This arm carries one motor of a quadcopter, and each aircraft needs two of each hand, 40,000 a year in all. From the motor's axis, with x outward, the root is clamped between two plates inward of x -177, by M3 screws at (-184.5, 6.8) and (-182, -5.5). A side strut joins it with M3 screws at (-54, -10.4) and (-62, -10.4). The motor has four M3 screws at 45 degrees to the arm, on a 19 or 16 mm circle, and a 7 mm washer under its shaft that must come out from below. A cable channel 10.2 mm wide lies along the top. The rotor lifts with 42 N, and a side knock brings 50 N.

Both hands can be one piece if the arm is flat and has no top or bottom. So it is a plain plate with through holes, routed from 7075-T6 sheet and turned over for the other side.

The beam is 10.4 mm wide, which just carries the cable channel. At the root flare, 175 mm from the motor, 7 mm of thickness gives 42 x 175 / 85 = 87 MPa. Strength would allow less, but the tip rises 3.6 mm at full thrust, and at 5 mm thick it would rise 9.8 mm and lean the rotor by almost 5 degrees.

Four short slots cover both motor circles. The 8 mm centre hole passes the shaft's washer and screw. A lug on one side carries the strut's two holes, so they don't weaken the beam. The window beyond the motor, where there is no bending, saves a little mass.

CAD program (CadQuery, mm):

```python
"""Arm."""

import math
import cadquery as cq

M3_CLEAR = 3.2
ARM_T = 7
ARM_HALF_W = 5.2
ROOT_POST_HOLE, ROOT_NUT_HOLE = (-184.5, 6.8), (-182, -5.5)
BRACE_HOLES = [(-54, -10.4), (-62, -10.4)]
ARM_HEAD = [(-15, ARM_HALF_W, 5), (-8.5, 10.6, 3), (-4, 10.2, 3), (0, 8.6, 3), (4, 10.4, 3), (9, 11, 3), (12, 8.4, 2), (21, 6.8, 12), (27.5, 2.6, 3)]
ARM_ROOT = [(-175, ARM_HALF_W, 4), (-180.5, 11, 3), (-191.4, 11, 2), (-195, 6, 2), (-195, 1, 2), (-187, -10, 3), (-178, -10, 3), (-174.5, -ARM_HALF_W, 3)]
ARM_LUG = [(-72, -ARM_HALF_W, 5), (-66, -14, 3), (-51, -14, 3), (-45, -ARM_HALF_W, 5)]
ARM_WINDOW = [(12.5, -5.2, 1.6), (23, -2, 1.6), (23, 2, 1.6), (12.5, 5.2, 1.6)]
ARM_SHAFT_HOLE = 8
MOTOR_PCD, SMALL_MOTOR_PCD, MOTOR_HOLE_ANGLE = 19, 16, 45  # the 19 and 16 mm motor patterns


def outline(corners):
    """A closed profile with straight sides and an arc at each corner."""
    profile = cq.Workplane("XY")
    for i, (x, y, radius) in enumerate(corners):
        before, after = corners[i - 1], corners[(i + 1) % len(corners)]
        at = cq.Vector(x, y)
        back = (cq.Vector(*before[:2]) - at).normalized()
        on = (cq.Vector(*after[:2]) - at).normalized()
        half = back.getAngle(on) / 2
        start = at + back * (radius / math.tan(half))
        middle = at + (back + on).normalized() * (radius / math.sin(half) - radius)
        end = at + on * (radius / math.tan(half))
        profile = profile.lineTo(start.x, start.y) if i else profile.moveTo(start.x, start.y)
        profile = profile.threePointArc((middle.x, middle.y), (end.x, end.y))
    return profile.close()


head = [(x, -y, r) for x, y, r in ARM_HEAD] + ARM_HEAD[::-1]
arm = (
    outline(head + ARM_ROOT + ARM_LUG)
    .extrude(ARM_T / 2, both=True)
    .cut(outline(ARM_WINDOW).extrude(ARM_T / 2, both=True))
)
arm = (
    arm.faces(">Z")
    .workplane(origin=(0, 0, 0))
    .hole(ARM_SHAFT_HOLE)
    .pushPoints([ROOT_POST_HOLE, ROOT_NUT_HOLE, *BRACE_HOLES])
    .hole(M3_CLEAR)
)
arm = (
    arm.faces(">Z")
    .workplane(origin=(0, 0, 0))
    .polarArray((MOTOR_PCD + SMALL_MOTOR_PCD) / 4, MOTOR_HOLE_ANGLE, 360, 4)
    .slot2D((MOTOR_PCD - SMALL_MOTOR_PCD) / 2 + M3_CLEAR, M3_CLEAR)
    .cutThruAll()
)

result = arm
```
